Users lift the steel lid of a heated bath by this part, often with gloves on, so it needs a finger opening at least 20 mm high and 65 mm wide. The lid weighs about 0.75 kg, but may stick and be pulled with 50 N; it is 1.21 mm thick, with two 4.2 mm holes 102 mm apart that are reached from below, and runs at an estimated 110 °C when the bath is at 200 °C. Yearly need: 2,000.

A plastic grip stays cooler to the touch than steel, and glass-filled PBT, though it loses about half its stiffness by the lid's 110 °C, is still stiff enough there for so short a bridge. At 2,000 a year a simple two-part injection mould is reasonable.

The handle is a bridge 134 mm long, 16 mm deep and 31 mm high. Its opening is 22 mm high, 90 mm wide at the lid and narrower towards the top. It is cored from below to 2.5 mm walls, so that it cools evenly and the core pulls straight out; the front and rear faces have 1° of draft.

Two ribbed bosses, 102 mm apart, take 3.5 mm tapping screws through the lid. Their holes taper from 3.0 to 2.5 mm.

With 50 N at mid-span, the moment is 50 x 102/4 = 1,275 N·mm. The channel section over the opening has about 490 mm⁴, which gives some 15 MPa. Grip temperature after long hot runs is still to be tested.

CAD program (CadQuery, mm):

```python
"""Handle."""

import math

import cadquery as cq

HANDLE_W, HANDLE_D, HANDLE_H, HANDLE_FOOT, HANDLE_ARCH, HANDLE_LEAN = 134, 16, 31, 22, 22, 5
HANDLE_PITCH, HANDLE_WALL = 102, 2.5
BOTH = (-1, 1)


def trapezoid(plane, width, height, angle):
    """A symmetric trapezoid standing on the plane's x axis."""
    foot, top = width / 2, width / 2 - height / math.tan(math.radians(angle))
    return cq.Workplane(plane).polyline([(-foot, 0), (foot, 0), (top, height), (-top, height)]).close()


def handle_body(wall=0):
    x, top = HANDLE_W / 2 - wall, HANDLE_H - wall
    section = trapezoid("YZ", HANDLE_D - 2 * wall, HANDLE_H + 1, 89).extrude(HANDLE_W, both=True)
    return (
        cq.Workplane("XZ")
        .moveTo(HANDLE_LEAN - x, top - 2)
        .lineTo(-x, 0)
        .lineTo(x, 0)
        .lineTo(x - HANDLE_LEAN, top - 2)
        .threePointArc((0, top), (HANDLE_LEAN - x, top - 2))
        .close()
        .extrude(HANDLE_D, both=True)
        .intersect(section)
        .edges("not <Z")
        .fillet(0.8 if wall else 1.5)
    )


def handle_arch():
    return (
        trapezoid("XZ", HANDLE_W - 2 * HANDLE_FOOT, HANDLE_ARCH, 73)
        .extrude(HANDLE_W, both=True)
        .edges("|Y and >Z")
        .fillet(9)
    )


feet = [(s * HANDLE_PITCH / 2, 0) for s in BOTH]

# cored from below, round two ribbed bosses
bosses = (
    cq.Workplane("XY")
    .pushPoints(feet)
    .circle(3.5)
    .extrude(HANDLE_H, taper=-0.6)
)
ribs = (
    cq.Workplane("XY")
    .pushPoints(feet)
    .rect(1.3, HANDLE_D)
    .extrude(HANDLE_H, taper=-0.6)
)
room = handle_body(HANDLE_WALL).cut(bosses).cut(ribs)

screw_hole = cq.Solid.makeCone(1.5, 1.25, HANDLE_H - 2 * HANDLE_WALL)
screw_holes = cq.Workplane("XY").pushPoints(feet).eachpoint(lambda at: screw_hole.moved(at))

handle = handle_body().cut(room).cut(handle_arch()).cut(screw_holes)

result = handle
```
